A hydraulic cylinder balances the weight of a robot's arm. Its piston is pulled along by oil on the rod's side; the other side is open to air.

- Barrel: honed steel, bore 50.
- Rod: 28 mm, with a shoulder; behind that a 21.97 spigot, 19 long, which carries its own O-ring, then an M20 x 1.5 thread from 24 to 48 mm behind the shoulder.
- Room: nothing ahead of the shoulder, and at most 55 mm behind it.
- Oil at up to 200 bar; a burst disc opens at 280.
- It moves with every stroke of the arm, slowly, with some side load.
- Seal and guides in standard grooves, ISO 7425-1 and ISO 10766.
- 40 a year.

The oil pushes the piston off the end of the rod, so the thread carries the load. At 280 bar that is π/4 × (50² − 22²) × 28 = 44 kN. Over 24 mm of M20 thread, counting half the cylinder as metal, it makes about 60 MPa, which ductile iron bears easily. Iron also runs on the steel barrel without seizing, should a guide wear through.

The body is 49.6 mm across and 50 long, turned from bar, so it clears the barrel by 0.2 mm all round and only the rings touch. Two guide grooves, 45 mm in diameter and 5.6 wide, lie with their middles 26.4 mm apart, to take the side load. Between them a groove of 39 mm, 4.2 wide, holds a PTFE glide ring over an O-ring, which moves slowly without sticking.

Inside, 20 mm of 22 mm bore fits over the rod's spigot and keeps the piston in line. The M20 x 1.5 thread fills the rest.

CAD program (CadQuery, mm):

```python
"""Piston. Its rear face lies in z = 0; the rod's shoulder bears on the front face, at z = 50."""

import cadquery as cq

BORE_D = 50
PISTON_LENGTH = 50
PISTON_NUT = 30
ROD_SPIGOT = 22
PISTON_HOLE = 20
EDGE = 0.5
PISTON_GROOVE = (BORE_D - 11, 23, 27.2)  # ISO 7425-1, for a PTFE glide ring over an O-ring
GUIDE_GROOVES = [(BORE_D - 5, z, z + 5.6) for z in (12, 38.4)]  # ISO 10766

piston = (
    cq.Workplane("XY")
    .circle((BORE_D - 0.4) / 2)
    .extrude(PISTON_LENGTH)
    .faces(">Z")
    .workplane()
    .cboreHole(PISTON_HOLE, ROD_SPIGOT, PISTON_LENGTH - PISTON_NUT)
    .faces("<Z or >Z")
    .edges()
    .chamfer(EDGE)
)

# the edge of the narrow bore at the spigot's seat
piston = (
    piston.edges("%CIRCLE")
    .filter(lambda e: abs(e.Center().z - PISTON_NUT) < 0.01 and e.radius() < ROD_SPIGOT / 2 - 0.1)
    .chamfer(EDGE)
)

for d, z0, z1 in (PISTON_GROOVE, *GUIDE_GROOVES):
    groove = cq.Workplane("XY").workplane(offset=z0).circle(BORE_D / 2).circle(d / 2).extrude(z1 - z0)
    piston = piston.cut(groove)

result = piston
```
